The robot falls on its chest, and this cover takes the blow: 1.4 kg toppling with its centre 190 mm up, about 2.6 J. It also hides the battery and gives the robot its look.

Datum: the torso frame's flat front; x from the centre line, heights above the hip shafts.

- Frame threads, M2: x = ±34.5 mm at height 86.5, and x = ±27.5 at height 14.5. The lower pair lies beyond a bend; the upper pair sits on two separate side plates, behind the 1.5 mm front plate.
- Battery: its front face is flush with the datum, 85 mm wide, heights 21 to 38. The cover must keep it from sliding forward.
- Speaker: 28 mm across, stands 4 mm proud at height 63, and must be heard.
- Shoulder brackets sweep the space beyond x = ±45.5.
- Legs swing from shafts at x = ±31.

It may stand up to 12 mm proud. Owners remove it to renew the battery. Yearly need: 1,000.

A curved cover with wells, ribs and slots in one piece calls for moulding, and ABS is tough enough to try against the fall; that needs a test. The wall is 1.6 mm.

The outline is 90.6 mm wide at most, inside the shoulder brackets' sweep, and narrows to a tongue between the hips. A raised shield brings the depth to 9 mm, which clears the speaker. Its sound leaves by six slots, 2.2 mm wide, lower down.

Two ribs at x = ±21 mm end level with the rim, right at the battery's face, so the pack cannot slide out.

Four wells sink the screw heads, so the floor does not strike them. Each well has a 1.5 mm floor close to the frame, which lets short screws reach. The holes are slots 3 mm long: sideways at the top, where two side plates set the spacing, and upright below, where a bend does. Wells and ribs are drafted to release from the mould.

CAD program (build123d, mm):

```python
"""Chest shell. The rim lies on z = 0, and y is the height in the torso."""

import math
from build123d import *

M2_WIDE = 2.4
FRAME_SLOT, SHELL_SLOT = (3.4, 2.6), (3, M2_WIDE)  # length, width
SHEET = 1.5
DRAFT = 1
FRAME_SCREW_X = 34.5
FRAME_SCREW_Z = (57, 86.5)
DECK_Z = 21
DECK_SCREW_Z = 14.5
CHEST_SCREW_X = 27.5
DECK_SCREW_X = 17
WAIST_SCREWS, YOKE_SCREWS = ([(s * FRAME_SCREW_X, z) for s in (-1, 1)] for z in FRAME_SCREW_Z)
BELT_SCREWS, DECK_SCREWS = ([(s * x, DECK_SCREW_Z) for s in (-1, 1)] for x in (CHEST_SCREW_X, DECK_SCREW_X))
SHELL = 1.6
CHEST_RIM = [(38.5, 95), (43.8, 50), (45.3, 13), (24.7, 9.3), (14, -4.8), (0, -9.7)]
CHEST_CREASE = [(37, 93.5), (36.2, 58), (29.5, 23), (22.6, 9.6), (13, -3.5), (0, -8)]
CHEST_SHIELD = [(30, 87), (29, 60), (24, 33), (18.5, 24), (10, 18.5), (0, 17)]
RIM_H, CREASE_H, SHIELD_H, CROWN_R, CROWN_Z, NECKLINE = 2.6, 4, 9, 420, 48, 2.5
CLIP_X, CLIP_SLOPE, CLIP_LEAN = 34, 50, 15  # the bevel across each upper corner: where it leaves the top edge, its slope, and its lean
CHEST_SCREWS = BELT_SCREWS + YOKE_SCREWS
SOUND_SLOTS, SLOT_W = [(3.4, 15.6, 33), (2.7, 14.5, 28.5), (1.7, 11.2, 24)], 2.2  # from x, to x, height y
WELL_D, WELL_BOSS_D = 4.6, 7.6
RIB_X, RIB_L, RIB_T = 21, 12, 0.9  # two ribs keep the battery in its bay
CELL_D = 17
BATTERY_Z = DECK_Z + CELL_D / 2
X, Y, Z = Vector(1, 0, 0), Vector(0, 1, 0), Vector(0, 0, 1)


def tan(degrees):
    return math.tan(math.radians(degrees))


def slots(windows):
    """Round-ended windows (x, y, length, width)."""
    with BuildSketch() as sketch:
        for x, y, length, width in windows:
            with Locations((x, y)):
                SlotOverall(max(length, width), min(length, width), rotation=90 * (width > length))
    return sketch.sketch


def screw_slots(spots, along, size=FRAME_SLOT):
    """Slots for screws, along X or Y of their panel."""
    return slots([(*spot, *(size if along == X else size[::-1])) for spot in spots])


def chest_section(half, height, inset):
    """A closed outline through the six points of a half: neckline, curved flank, edge and round tongue."""
    right = [Vector(x, z, height) for x, z in half]
    left = [Vector(-p.X, p.Y, p.Z) for p in right]
    inward = [(-1, -1), (-1, 0), (-0.95, 0.8), (-0.6, 0.9), (-0.6, 0.8), (0, 1)]
    right, left = ([p + Vector(way * dx, dy) * inset for p, (dx, dy) in zip(points, inward)] for points, way in ((right, 1), (left, -1)))
    tongue = Edge.make_spline([right[3], right[4], right[5], left[4], left[3]], parameters=[0, 1.1, 2, 2.9, 4])
    return Wire([Edge.make_three_point_arc(left[0], (0, right[0].Y - NECKLINE, height), right[0]), Edge.make_three_point_arc(*right[:3]), Edge.make_line(right[2], right[3]), tongue,
                 Edge.make_line(left[3], left[2]), Edge.make_three_point_arc(left[2], left[1], left[0])])


def chest_body(wall):
    """The chest as a solid, or with a wall the room inside it."""
    start = -1 if wall else 0
    sections = [chest_section(CHEST_RIM, start, wall), chest_section(CHEST_RIM, RIM_H - wall * 0.9, wall + 0.15),
                chest_section(CHEST_CREASE, CREASE_H - wall, wall * 0.6), chest_section(CHEST_SHIELD, SHIELD_H + 0.2 - wall, wall * 0.3)]
    crown = Solid.make_sphere(CROWN_R - wall, Plane((0, CROWN_Z, SHIELD_H - CROWN_R), -Z, Y))
    body = (Solid.make_loft(sections, ruled=True) & crown).solid()
    for s in (-1, 1):
        bevel = Plane(Pos(s * CLIP_X, CHEST_RIM[0][1]) * Rot(0, 0, -s * CLIP_SLOPE) * Rot(CLIP_LEAN - 90, 0, 0))
        body = body.split(bevel.offset(-wall), Keep.BOTTOM)
    return body


def screw_well_bosses(places, height):
    return [Solid.make_cone(WELL_BOSS_D / 2, WELL_BOSS_D / 2 + (height + 2) * tan(DRAFT), height + 2, Plane((x, y, -2))) for x, y in places]


def screw_wells(places, height):
    return [Solid.make_cone(WELL_D / 2, WELL_D / 2 + height * tan(DRAFT), height, Plane((x, y, SHEET))) for x, y in places]


def chest_room():
    ribs = [Solid.extrude_taper(Pos(s * RIB_X, BATTERY_Z) * Face.make_rect(RIB_T, RIB_L), Z * SHIELD_H, -DRAFT / 2 - 0.1) for s in (-1, 1)]
    return chest_body(SHELL).cut(*screw_well_bosses(CHEST_SCREWS, SHIELD_H), *ribs)


with BuildPart() as part:
    add(chest_body(0))
    add(chest_room(), mode=Mode.SUBTRACT)
    add(screw_wells(CHEST_SCREWS, SHIELD_H), mode=Mode.SUBTRACT)
    with BuildSketch():
        add(screw_slots(YOKE_SCREWS, X, SHELL_SLOT))
        add(screw_slots(BELT_SCREWS, Y, SHELL_SLOT))
        for start, end, z in SOUND_SLOTS:
            with Locations(*[(side * (start + end) / 2, z) for side in (-1, 1)]):
                SlotOverall(end - start, SLOT_W)
    extrude(amount=SHIELD_H + 1, mode=Mode.SUBTRACT)

result = part.part
```
